Two upright shoulder plates carry a robot's arms. A plate across their upper edges must tie them together and carry the neck.

- Datum O lies on the centreline; x is sideways, y to the rear.
- Each shoulder plate is 15 mm thick and 150 mm long, set 30 degrees from the y axis, and has M6 threads at x = ±114.3, ±141.8 and ±169.3 with y = -92.9, -45.3 and 2.4.
- The neck post, 70 mm across, stands at y = 20 on four M5 screws on a 57 mm circle. A 4 mm camera cable passes through it.
- Hung beneath on M4 screws: units at x = ±48 and ±122, y = 72, and at x = ±45, y = -60. A bracket hangs on M5 screws at x = ±22, y = 91.5.
- Covers stand at y = -137 and 132, and 5 mm outside the shoulder plates.
- Each stretched arm pulls its plate's upper edge outward with about 810 N.
- 200 a year.

The pull is small for a plate this wide. Across the neck hole about 190 x 8 mm remain, so 810 N gives 0.5 MPa. Threads set the thickness instead: 8 mm is two diameters for the M4 screws and 1.6 for the M5, so units and bracket need no nuts.

I cut it by laser from 5052-H32 sheet. The outline is a hexagon whose two longer slanting sides follow the shoulder plates and stop just short of their outer faces, which keeps it clear of the covers. Its corners have an 8 mm radius. It runs from y = -116 to 110, enough to reach every hung unit.

The six shoulder holes are 6.6 mm, so the plate can settle on both edges before it is tightened. A 32 mm hole under the neck leaves room for a bush round the cable. All screw holes are made in one jig, because they join several neighbours. The plate is hidden and dry, so it stays bare.

The model, in build123d:

```python
"""Top plate."""

import math
from typing import NamedTuple
from build123d import *

TORSO_FRONT = -140
TORSO_BACK = 135
TORSO_WALL = 3
CHEST_HALF = 105
SPLAY = 30  # degrees between each shoulder plate and the y axis
SHOULDER_Y = -53
SHOULDER_Z = 1221
SHOULDER_X = CHEST_HALF + (SHOULDER_Y - TORSO_FRONT) * math.tan(math.radians(SPLAY))
TOP_T = 8
SHOULDER_PLATE_T = 15
SHOULDER_PLATE_PITCH = 55
FRAME_OUTLINE = [(108, -116), (186, 18), (150, 110), (-150, 110), (-186, 18), (-108, -116)]
NECK_WAY = 32
STOP_LEG = 55
NECK_Y = 20
NECK_PCD = 57
BASE_FLANGE_T = 8
LEAD_IN = 0.5
PITCH = {2.5: 0.45, 3: 0.5, 4: 0.7, 5: 0.8, 6: 1, 8: 1.25, 10: 0.75, 12: 1.75, 20: 1.5}  # M10 and M20 are fine threads
CLEARANCE = {2.5: 2.9, 3: 3.4, 4: 4.5, 5: 5.5, 6: 6.6, 8: 9}
COUNTERBORE, BUTTON_COUNTERBORE = {3: 5.8, 4: 8, 5: 10, 6: 11, 8: 14}, {4: 8.5}
UP, DOWN = (Align.CENTER, Align.CENTER, Align.MIN), (Align.CENTER, Align.CENTER, Align.MAX)


class Holes(NamedTuple):
    """Like holes. Each mouth has its z out of the material. Kinds: drilled, reamed, bored (d is the hole's); tapped, tapped through, clear, countersunk, counterbored (d is the screw's)."""

    kind: str
    d: float
    depth: float
    mouths: list
    seat: float = 0  # how far below the mouth a sunk head lies
    button: bool = False  # the screws have low, wide button heads

    counterbore = property(lambda holes: (BUTTON_COUNTERBORE if holes.button else COUNTERBORE)[holes.d])


def ring(plane, pcd, angles):
    """Mouths on a bolt circle; angles may be a count."""
    angles = [k * 360 / angles for k in range(angles)] if isinstance(angles, int) else angles
    return [plane.location * Rot(Z=a) * Pos(pcd / 2, 0) for a in angles]


def spots(plane, points):
    return [plane.location * Pos(*p) for p in points]


def top(z):
    return Plane.XY.offset(z)


def drill(sets):
    """Cuts sets of holes in the part that is being built."""
    for holes in sets:
        with Locations(*holes.mouths):
            d = CLEARANCE[holes.d] if holes.kind in ("clear", "countersunk", "counterbored") else holes.d
            Cylinder(d / 2, holes.depth, align=DOWN, mode=Mode.SUBTRACT)
            if holes.kind == "tapped":
                Cylinder((d - PITCH[d]) / 2, holes.depth + 3 * PITCH[d], align=DOWN, mode=Mode.SUBTRACT)
            elif holes.kind == "reamed":
                Cylinder(d / 2 - 0.1, holes.depth + 0.5, align=DOWN, mode=Mode.SUBTRACT)
            elif holes.kind == "counterbored":
                Cylinder(holes.counterbore / 2, holes.seat, align=DOWN, mode=Mode.SUBTRACT)
            elif holes.kind == "countersunk":
                rim = 1.12 * holes.d + holes.seat
                Cone(1, rim, rim - 1, align=DOWN, mode=Mode.SUBTRACT)
            elif holes.kind == "bored":
                Cone(d / 2 - LEAD_IN, d / 2 + LEAD_IN, 2 * LEAD_IN, align=DOWN, mode=Mode.SUBTRACT)


def barrel(plane, d, z0, z1, mode=Mode.ADD):
    """Adds or cuts a cylinder along the plane's normal."""
    with Locations(plane.offset(min(z0, z1))):
        Cylinder(d / 2, abs(z1 - z0), align=UP, mode=mode)


def outline(plane, points, radius=0):
    with BuildSketch(plane) as sketch:
        Polygon(*points, align=None)
        if radius:
            fillet(sketch.vertices(), radius)
    return sketch.sketch


TOOL_ANGLES = (45, 135, 225, 315)
STOP_Y = TORSO_BACK - TORSO_WALL - 0.5
STOP_SCREWS = [(side * 22, STOP_Y - STOP_LEG + 15) for side in (1, -1)]
CONTACTOR, CONVERTER, TERMINALS, GATEWAY = ((60, 66, 55), [(-95, 55), (95, 55)], 50), ((110, 46, 28), [(0, -80)], 100), ((84, 26, 34), [(0, 84)], 74), ((110, 60, 26), [(0, 30)], 100)
LINK_MODULE, SAFETY_RELAY = ((84, 50, 34), [(-85, 72), (85, 72)], 74), ((100, 45, 30), [(0, -60)], 90)
UNITS, HUNG_UNITS = {"Contactor": CONTACTOR, "Converter": CONVERTER, "Fuse terminals": TERMINALS, "Gateway": GATEWAY}, {"Braking resistor": LINK_MODULE, "Safety relay": SAFETY_RELAY}
UNIT_SCREWS, HUNG_SCREWS = ([(x + side * pitch / 2, y) for _, places, pitch in units.values() for x, y in places for side in (1, -1)] for units in (UNITS, HUNG_UNITS))


def wall_plane(side):
    """The outer face of the cover beside a shoulder plate, 8 mm outside that plate; z points outward."""
    return Plane((side * SHOULDER_X, SHOULDER_Y, SHOULDER_Z), x_dir=(0, 0, -side), z_dir=(side * math.cos(math.radians(SPLAY)), -math.sin(math.radians(SPLAY)), 0))


PLATE_MIDDLE = -BASE_FLANGE_T - SHOULDER_PLATE_T / 2
PLATE_SCREWS, PLATE_DOWELS = ([tuple(wall_plane(side).from_local_coords((0, k * SHOULDER_PLATE_PITCH, PLATE_MIDDLE)))[:2] for side in (1, -1) for k in steps] for steps in ((-1, 0, 1), (-0.5, 0.5)))
NECK = Plane((0, NECK_Y, 0))
TOP_PLATE_HOLES = [Holes("clear", 6, TOP_T, spots(top(TOP_T), PLATE_SCREWS)), Holes("clear", 5, TOP_T, ring(NECK.offset(TOP_T), NECK_PCD, TOOL_ANGLES)),
                   Holes("tapped through", 4, TOP_T, spots(top(TOP_T), HUNG_SCREWS)), Holes("tapped through", 5, TOP_T, spots(top(TOP_T), STOP_SCREWS))]

with BuildPart() as plate:
    extrude(outline(Plane.XY, FRAME_OUTLINE, 8), TOP_T)
    barrel(NECK, NECK_WAY, 0, TOP_T, Mode.SUBTRACT)
    drill(TOP_PLATE_HOLES)

result = plate.part
```
